When a user empties our chiller, the liquid should leave to one side of the hand that turns the drain screw, into a DN 8 hose. I need the spout between valve and hose end, 2,000 a year.

Zero is the valve's axis and the steel wall behind the valve. The valve body is stainless steel with a flat side 9.5 mm to the right. An 8.1 mm hole goes in there, its axis 6 mm in front of the wall. The hole opens into an 11 mm bore where the screw's plunger moves, so nothing may project into it. The valve's own passage is 6 mm.

A stainless hose nipple, 8 mm outside, 6.4 mm bore and 12 mm long, continues the spout. It points 45 degrees forward and to the right, level, with its tip 43.5 mm right and 27.5 mm forward. The front panel closes 33 mm from the wall. Pushing a hose on may take 60 N. The liquid can be at -15 °C.

A single 45 degree bend brings the hose end out to the side and still turns it toward the user. I bend it from 8 x 0.8 mm stainless tube, which welds to the valve and to the nipple. Its 6.4 mm bore is wider than the valve's 6 mm passage, so it doesn't slow the draining.

The tube starts 6 mm from the valve's axis. That puts 3.5 mm of it in the hole and keeps it 0.5 mm short of the plunger's bore. It runs 16 mm to the right up to the corner, then 18.4 mm along the slant. The bend's radius is 12 mm, which leaves 13 mm straight before the nipple. Between the tube and the wall behind it 2 mm stays free.

Pushing a hose on bends the tube where it enters the valve. The force passes 8.8 mm from there: 60 N x 8.8 mm / 29.7 mm³ = 18 MPa, far below what the steel bears.

CAD program (FreeCAD, mm):

```python
"""Drain spout, drawn where it sits in the chiller: the valve's axis is at x = 0, z = 241, the wall behind the valve at y = 36, and forward is -y."""

import math

import FreeCAD as App
import Part
from FreeCAD import Vector

WAIST_Y = 36
DRAIN_Z = 241
SPOUT_Z = 6
DRAIN_SPOUT = ([(6, WAIST_Y - SPOUT_Z, DRAIN_Z), (22, WAIST_Y - SPOUT_Z, DRAIN_Z), (35, WAIST_Y - SPOUT_Z - 13, DRAIN_Z)], 8, 0.8, 12)  # for hose DN 8


def bent_tube(corners, d, wall, radius):
    points = [Vector(*corner) for corner in corners]
    start = points[0]
    direction = (points[1] - start).normalize()
    outer = Part.Face(Part.Wire(Part.makeCircle(d / 2, start, direction)))
    inner = Part.Face(Part.Wire(Part.makeCircle(d / 2 - wall, start, direction)))
    ring = outer.cut(inner).Faces[0]

    pieces = []
    for corner, following in zip(points[1:], points[2:]):
        turned = (following - corner).normalize()
        angle = direction.getAngle(turned)
        tangent = radius * math.tan(angle / 2)
        axis = direction.cross(turned).normalize()
        bend_start = corner - direction * tangent
        centre = bend_start + axis.cross(direction) * radius

        # straight leg, then the bend
        pieces.append(ring.extrude(bend_start - start))
        ring = ring.translated(bend_start - start)
        pieces.append(ring.revolve(centre, axis, math.degrees(angle)))

        ring = ring.rotated(centre, axis, math.degrees(angle))
        start = corner + turned * tangent
        direction = turned

    pieces.append(ring.extrude(points[-1] - start))
    return pieces[0].multiFuse(pieces[1:])


result = bent_tube(*DRAIN_SPOUT)
Part.show(result)
```
